- Joins a threaded cup in a drum's bung to the upright plate on which a mixer is clamped.
- Datum: the cup's axis and top face. The cup is 60.3 mm outside and 52.5 mm inside. The plate's faces stand 136 and 142 mm from the axis.
- Folded impellers, 49 mm across, are lowered along the cup's axis.
- On the side toward the plate, a bridge 12 mm thick stands on the cup's top face, 15 to 38 mm from the axis and hollowed to the cup's bore. It is welded to the cup and to both sides of this part, and stiffens them there.
- Beside the plate, a clamp jaw up to 50 mm wide comes down across the middle. The joints to the plate need 3 mm more on each side of it.
- The liquid pushes the lower impeller sideways with 10 N, 760 mm below this part.
- The mixer runs at 1,725 rpm. Its head must not rock in resonance at that speed.
- The fitter puts a bar through this part to tighten the cup with 30 N·m.
- Wet surroundings. Make 1,000 a year.

Stiffness decides this part. One round bar of S355, bent once into a U, gives two legs and goes round the cup without a joint. It is zinc plated after welding.

The bar is 14 mm thick. Side force bends the two legs to only 10 × 760/(2 × 269) = 14 N/mm². On a firm bung I expect the head to rock at about 2,200 rpm, still to be tested. That speed goes with the square of the bar's diameter, so a 12.4 mm bar would bring it down to 1,725 rpm.

The bend has a mean radius of 33 mm. That leaves 52 mm inside for the 49 mm impellers, and lays the bar along the cup's outer edge, where it can be welded.

Jaw and welds need 56 mm between the legs. Parallel legs would leave 52, so each spreads by 1°, which gives 57 mm at the plate. The legs run through the plate and end just short of its far face, so they can be welded on both sides.

CAD program (build123d, mm):

```python
"""Adapter loop. U of round bar about the cup's axis; its legs spread a little toward the plate.
z = 0 is the bar's centreline, 6.5 above the cup's top face."""

from math import cos, radians, sin
from build123d import *

JAW_FACE = -21
PLATE_T = 6
ROD_D = 14
LOOP_R = 33
LOOP_SPLAY = 1
CUP_X = -157
WELD_GAP = 0.1
LOOP_LEG = (JAW_FACE + PLATE_T - WELD_GAP - CUP_X + (LOOP_R - ROD_D / 2) * sin(radians(LOOP_SPLAY))) / cos(radians(LOOP_SPLAY))
LOOP_END = Vector(polar(LOOP_R, 90 + LOOP_SPLAY)) + polar(LOOP_LEG, LOOP_SPLAY)

x, y = polar(LOOP_R, 90 + LOOP_SPLAY)
end_x, end_y, _ = LOOP_END
with BuildPart() as loop:
    with BuildLine() as path:
        leg = Line((end_x, end_y), (x, y))
        ThreePointArc((x, y), (-LOOP_R, 0), (x, -y))
        Line((x, -y), (end_x, -end_y))
    with BuildSketch(Plane(leg @ 0, z_dir=leg % 0)):
        Circle(ROD_D / 2)
    sweep(path=path.line)

result = loop.part
```
